An electrical cabinet in a fabric-cutting workshop has to stay free of lint, yet open for service with hand tools.

Close its front opening, 1,180 wide and 390 high. From the opening's middle:
- M5 nuts stand 4 mm proud of the panel at y ±200 and ±600, z ±215. The cover seats on them.
- A foam seal 10 wide and 6 thick is stuck round the opening, starting 1 mm outside its edge. It should be squeezed to 4 mm.
- Fan grilles begin at y ±633. The panel ends 230 above the middle.
- No load but the seal's push and a hand.
- 300 a year.

A flat 1.5 mm sheet this wide would bow between its screws, which are 400 mm apart, and the seal would leak there. I fold a 16 mm flange along all four edges of a DC01 sheet, laser cut and powder coated, and notch its corners by 5 mm for bending. The short sides need theirs most, with 430 mm between screws. The foam pushes with up to about 0.5 N per mm of its length, and a tenth of that would bow a flat band of sheet 100 mm wide by 3.8 mm, more than the 2 mm of squeeze. The flange keeps the bow there to about 0.8 mm at the full push. The panel beside the opening's short sides is flat 1.5 mm sheet too, and would give way by several mm. I ask its designer for a 16 mm flange along both, folded inward from the opening's edge. The panel would then bow by about 0.9 mm, which with the door's 0.8 mm leaves 0.3 mm of squeeze at worst. The seal there must still be tested.

The flanges point outward, away from the cabinet. Turned inward they would strike the panel, which is only 4 mm behind the door. This way the back stays flat, lands on the eight nuts and squeezes the foam by exactly a third beside them, and by less between them.

The door measures 1,246 x 456 mm. It laps the opening by 33 mm all round, which covers the seal and the nuts, and stays 10 mm clear of the fan grilles. The screw holes are 6.6 mm, so M5 screws find their nuts even when the welding has moved them a little.

The part in CadQuery (millimetres):

```python
"""Cabinet door."""

import cadquery as cq

CLEAR = {3: 3.4, 4: 4.5, 5: 5.5, 6: 6.6, 8: 9, 10: 11, 12: 13.5, 14: 15.5}
SKIN = 1.5
OPENING = (1180, 390)
DOOR_LAP = 33
DOOR_FLANGE = 16
DOOR_NOTCH = 5  # frees the bends at the corners
DOOR_SCREWS = [(y, s * (OPENING[1] / 2 + 20)) for y in range(-600, 601, 400) for s in (-1, 1)]


def folded(width, length, t):
    """Bent sheet along y with its web on x = 0 and a flange at each side; the inner radius is t."""
    outer = (
        cq.Workplane("XY")
        .box(DOOR_FLANGE, length, width, centered=(False, True, True))
        .edges("<X and |Y")
        .fillet(2 * t)
    )
    inner = (
        cq.Workplane("XY", origin=(t, 0, 0))
        .box(DOOR_FLANGE, length, width - 2 * t, centered=(False, True, True))
        .edges("<X and |Y")
        .fillet(t)
    )
    return outer.cut(inner)


height = OPENING[1] + 2 * DOOR_LAP
length = OPENING[0] + 2 * DOOR_LAP

long_sides = folded(height, length - 2 * DOOR_NOTCH, SKIN)
short_sides = folded(length, height - 2 * DOOR_NOTCH, SKIN).rotate((0, 0, 0), (1, 0, 0), 90)
screw_holes = cq.Workplane("YZ").pushPoints(DOOR_SCREWS).circle(CLEAR[6] / 2).extrude(SKIN)

result = long_sides.union(short_sides).cut(screw_holes)
```
